- Catches a robot joint's motor shaft when a pin rises in its way. Until then it spins with the shaft at up to 2,020 rpm.
- Datum: the shaft's axis. The shaft is 29.95 mm in diameter.
- Two bronze plates, 30.2 to 42 mm in diameter, squeeze the part from both sides. It must be able to slip between them, dry, at 5.2 N m, or 7.3 N m at the highest friction.
- The pin's axis lies 48 mm out. Its 10 mm collar, 2.5 mm high, rises from below. While the pin is down, its 2 mm neck stands in the part's plane and must not be touched.
- The pin needs up to 5 ms to get in the way.
- Once caught, the joint may creep only a little, so the free angle should be small.
- 8,000 a year.

The number of spokes is a compromise. More of them shorten the free angle, but leave the pin less time. With four, one passes every 7.4 ms at 2,020 rpm, of which about 6 ms are open to the collar. Eight would pass every 3.7 ms and leave about 2.4 ms open, so the pin would be struck and knocked back far more often.

The spokes end 46.6 mm out, which clears the neck by 0.4 mm and overlaps the collar by 3.6 mm. At 7.3 N m the pin pushes with about 160 N. The spokes taper from 8 to 3.5 mm, so this load bends them to near 170 MPa along most of their length, and they are light. The strike itself is harder, because the plates' slip does not soften it. At 2,020 rpm the part alone carries about 0.3 J, and the struck spoke springs about 0.6 mm to take it, at some 1,200 MPa.

A flat 2 mm part with one outline is blanked from C45 strip. It is then hardened and tempered to about 48 HRC, because the tips are struck and the hub's faces rub on bronze. At that hardness it yields near 1,400 MPa, so the margin in a strike at full speed is small and must be proved by test. The hub covers the plates' full 42 mm. The 30.2 mm bore turns freely on the shaft, so only the plates drive it. Rounded roots spread the shock.

The model, in FreeCAD:

```python
"""Large brake star."""

from math import cos, radians, sin, tan
import FreeCAD as App
import Part
from FreeCAD import Vector

STAR_T, STAR_PLAY, SPOKES, SPOKE_TIP = 2, 0.1, 4, 3.5
PIN_NECK_D = 2


def spaced(count):
    return [k * 360 / count for k in range(count)]


class Size:
    """One size of joint module. Its z runs from the output seam to the lid, and its x to the side port."""

    def __init__(s, motor_r, shaft_r, spoke):
        s.shaft_r = shaft_r
        s.spoke = spoke
        s.shim_r = round(2.8 * s.shaft_r) / 2
        s.pin_r = motor_r + 5.5
        s.star_r = s.pin_r - PIN_NECK_D / 2 - 0.4


LARGE = Size(motor_r=42.5, shaft_r=15, spoke=8)


def polar(r, angle):
    return (r * cos(radians(angle)), r * sin(radians(angle)))


def star_corners(s):
    """The brake star's outline, as (x, y, radius). Its spokes taper: they are light, and spring when one strikes the pin."""
    root = s.shim_r + 0.5
    spoke = [(root, -s.spoke / 2, 3), (s.star_r, -SPOKE_TIP / 2, 1), (s.star_r, SPOKE_TIP / 2, 1), (root, s.spoke / 2, 3),
             (*polar(root + 1, 180 / SPOKES), root / 2)]
    corners = []
    for a in spaced(SPOKES):
        turn = App.Rotation(Vector(0, 0, 1), a)
        for x, y, radius in spoke:
            p = turn.multVec(Vector(x, y, 0))
            corners.append((p.x, p.y, radius))
    return corners


def rounded_outline(corners):
    points = [Vector(x, y, 0) for x, y, radius in corners]
    arcs = []
    for i, (x, y, radius) in enumerate(corners):
        p = points[i]
        back = (points[i - 1] - p).normalize()
        ahead = (points[(i + 1) % len(points)] - p).normalize()
        inward = (back + ahead).normalize()
        half = back.getAngle(ahead) / 2
        reach = radius / tan(half)
        arcs.append((p + back * reach, p + inward * (radius / sin(half) - radius), p + ahead * reach))
    edges = []
    for i, (start, middle, end) in enumerate(arcs):
        edges.append(Part.Arc(start, middle, end).toShape())
        edges.append(Part.LineSegment(end, arcs[(i + 1) % len(arcs)][0]).toShape())
    return Part.Face(Part.Wire(edges))


s = LARGE

star = rounded_outline(star_corners(s)).extrude(Vector(0, 0, STAR_T))
star = star.cut(Part.makeCylinder(s.shaft_r + STAR_PLAY, STAR_T + 2, Vector(0, 0, -1)))

result = star
Part.show(result)
```
